- Needed: a removable lid for the hand opening in a robot's forearm, through which a fitter reaches cables, a harness tie and an earth point.
- From the centre of the opening, in the plane of its milled face:
  - opening: oval, 184 × 88 mm; face round it: oval, about 218 × 122 mm
  - eight M4 threads at (±91.4, ±21.2) and (±32.6, ±49.2) mm
  - flat rubber gasket, 0.85 mm thick when squeezed
- The head of the tie's screw stands 2 mm above the face, 10 mm inside the edge of the opening.
- People work beside the arm and may be brushed or pushed by this surface.
- Hosed down, IP67, 0 to 40 °C; 800 a year.

People may be pushed by this lid, so it should have no edge or screw head standing out. That rules out a flat plate with exposed heads. I make a low crown, 18 mm high, its edge rounded by 10 mm on all sides, with a lower shoulder round it for the screws.

It is sand cast in A356, like a shallow dish: one simple pattern, no moving core, and cheap at 800 a year. The hollow is 11.5 mm deep, well over the tie's screw head, and leaves a 6.5 mm roof.

The outline is 216 × 120 mm and ends 1 mm inside the edge of the face. The eight screws stand on the shoulder, 7.6 mm high, which runs all round and is easier to mould and to wash than separate recesses. Under each head 6 mm of metal remains, which with M4 × 16 screws and the gasket leaves 9 mm in the thread. The rim and the screw seats are milled; the outside is painted.

The shoulder is open toward the rim, and the head of an M4 cap screw, 4 mm high on a seat 1.6 mm deep, would stand 2.4 mm above it. The screws therefore have button heads (ISO 7380), 2.2 mm high, which stand only 0.6 mm above it.

Recesses cut into the crown would also have sharp edges that can press into a person, and a radius on them would run out to a feather where each recess opens at the rim. The shoulder leaves only two edges that stand out, and both run unbroken round the lid: the crown's, and its own, which is rounded by 3 mm. That is as much as fits outside the screw seats.

The model, in CadQuery:

```python
"""Oval cover. z = 0 is its milled underside, which lies on the squeezed gasket, 0.85 mm above the face round the opening."""

import math
import cadquery as cq

STOCK = 3
CLEAR = {3: 3.4, 4: 4.5, 5: 5.5, 6: 6.6, 8: 9, 10: 11, 16: 18}
COUNTERBORE = {3: 6, 4: 8, 5: 10, 6: 11, 8: 14}


def cos(angle):
    return math.cos(math.radians(angle))


def sin(angle):
    return math.sin(math.radians(angle))


RIM = 16
COVER_LUG = 6
SPOT_DEPTH = 1.6
OVAL, OVAL_SCREWS = (108, 60), (24, 71, 109, 156)  # half axes; angles of the screws on one side
OVAL_CROWN = [(0, COVER_LUG + SPOT_DEPTH, 3), (14, 18, 10)]  # the shoulder for the screws, and the crown: inset, height, radius of the upper edge
OVAL_ROOM = [(-STOCK - 1, RIM), (11.5, RIM + 7)]  # height, inset


def oval_screws():
    return [((OVAL[0] - RIM / 2) * cos(a), side * (OVAL[1] - RIM / 2) * sin(a)) for side in (1, -1) for a in OVAL_SCREWS]


def rounded_oval(inset, height, radius):
    """An oval block with its upper edge rounded, since people may be pushed by it; the pattern's draft is left out."""
    return (
        cq.Workplane("XY")
        .ellipse(OVAL[0] - inset, OVAL[1] - inset)
        .extrude(height)
        .faces(">Z")
        .edges()
        .fillet(radius)
    )


def oval_loft(rows):
    (z0, inset0), (z1, inset1) = rows
    return (
        cq.Workplane("XY", origin=(0, 0, z0))
        .ellipse(OVAL[0] - inset0, OVAL[1] - inset0)
        .workplane(offset=z1 - z0)
        .ellipse(OVAL[0] - inset1, OVAL[1] - inset1)
        .loft()
    )


def machine_cover(cover, screws, m):
    seats = cq.Workplane("XY", origin=(0, 0, COVER_LUG)).pushPoints(screws).circle(COUNTERBORE[m] / 2).extrude(3)
    holes = cq.Workplane("XY").pushPoints(screws).circle(CLEAR[m] / 2).extrude(COVER_LUG)
    return cover.cut(seats).cut(holes)


def oval_cover_skin():
    shoulder, crown = [rounded_oval(*row) for row in OVAL_CROWN]
    return shoulder.union(crown)


cover = oval_cover_skin().cut(oval_loft(OVAL_ROOM))
cover = machine_cover(cover, oval_screws(), 4)  # seats for button heads, ISO 7380

result = cover
```
